- Holds a coin cell in the back of a hand gauge and is opened by the user with a coin.
- Datum: the housing's flat back face, depth counted inward.
- Opening: M27 x 1 thread through a steel wall 4.7 mm thick.
- Cell: 24.5 mm across and 5.0 mm thick. Its outer face must be held at a depth of 4.7 mm.
- A contact spring pushes the cell outward with 2.6 N.
- The cell's outer face and rim are the plus pole; the cap must not connect them to the housing.
- The flat of the housing's back ends 14.6 mm from the opening's centre at the nearest point.
- Opened about once a year; oily hands, no immersion.
- Needed: 4,000 a year.

Since the cap touches the plus pole, it is plastic. It is moulded in ABS, and its M27 x 1 thread is cut afterwards, which avoids an unscrewing mould at 4,000 a year.

A 29 mm flange, 1.5 mm thick, stops on the housing's back. From it a skirt reaches 4.7 mm inward, and its end holds the cell at the right depth. The skirt's bore is about 22.5 mm at that end, so it bears on the outer millimetre of the cell all round. The 2.6 N is a light load for that.

The first 1.5 mm of skirt is relieved to 25.6 mm, where the thread cutter runs out. Some 2.8 mm of full thread follow, nearly three turns, and then a chamfer to start it.

The coin slot is 12 x 1.8 mm and 1.5 mm deep, as deep as the flange is thick. A raised pad inside keeps 1.3 mm of plastic under it.

CAD program (FreeCAD, mm):

```python
"""Cell cap."""

import math

import FreeCAD as App
import Part
from FreeCAD import Vector

BACK_Z = -9.5
DRAFT = 1
CELL_T = 5
CELL_Z = 0.2
CELL_CAP_D = 29
CELL_CAP_T = 1.5
CELL_THREAD_D = 27
COIN_SLOT = (12, 1.8, 1.5)
CELL_RELIEF, CELL_CAP_L = 1.5, CELL_Z - CELL_T - BACK_Z
CELL_CAP = [(CELL_CAP_D - 1, -CELL_CAP_T), (CELL_CAP_D, -CELL_CAP_T + 0.5), (CELL_CAP_D, 0), (CELL_THREAD_D - 1.4, 0), (CELL_THREAD_D - 1.4, CELL_RELIEF),
            (CELL_THREAD_D, CELL_RELIEF), (CELL_THREAD_D, CELL_CAP_L - 0.4), (CELL_THREAD_D - 0.8, CELL_CAP_L)]


def slot(length, width, height, z):
    r = width / 2
    x = length / 2 - r
    edges = [
        Part.LineSegment(Vector(-x, -r, z), Vector(x, -r, z)).toShape(),
        Part.Arc(Vector(x, -r, z), Vector(x + r, 0, z), Vector(x, r, z)).toShape(),
        Part.LineSegment(Vector(x, r, z), Vector(-x, r, z)).toShape(),
        Part.Arc(Vector(-x, r, z), Vector(-x - r, 0, z), Vector(-x, -r, z)).toShape(),
    ]
    return Part.Face(Part.Wire(edges)).extrude(Vector(0, 0, height))


half = [(0, -CELL_CAP_T)] + [(d / 2, z) for d, z in CELL_CAP] + [(0, CELL_CAP_L)]
profile = Part.makePolygon([Vector(x, 0, z) for x, z in half + half[:1]])
cap = Part.Face(profile).revolve(Vector(0, 0, 0), Vector(0, 0, 1), 360)

bore_r = CELL_THREAD_D / 2 - 2.3
bore = Part.makeCone(bore_r, bore_r + CELL_CAP_L * math.tan(math.radians(DRAFT)), CELL_CAP_L)
boss = slot(COIN_SLOT[0] + 2.6, COIN_SLOT[1] + 2.6, 1.3, 0)
coin_slot = slot(COIN_SLOT[0], COIN_SLOT[1], COIN_SLOT[2], -CELL_CAP_T)

result = cap.cut(bore).fuse(boss).cut(coin_slot)
Part.show(result)
```
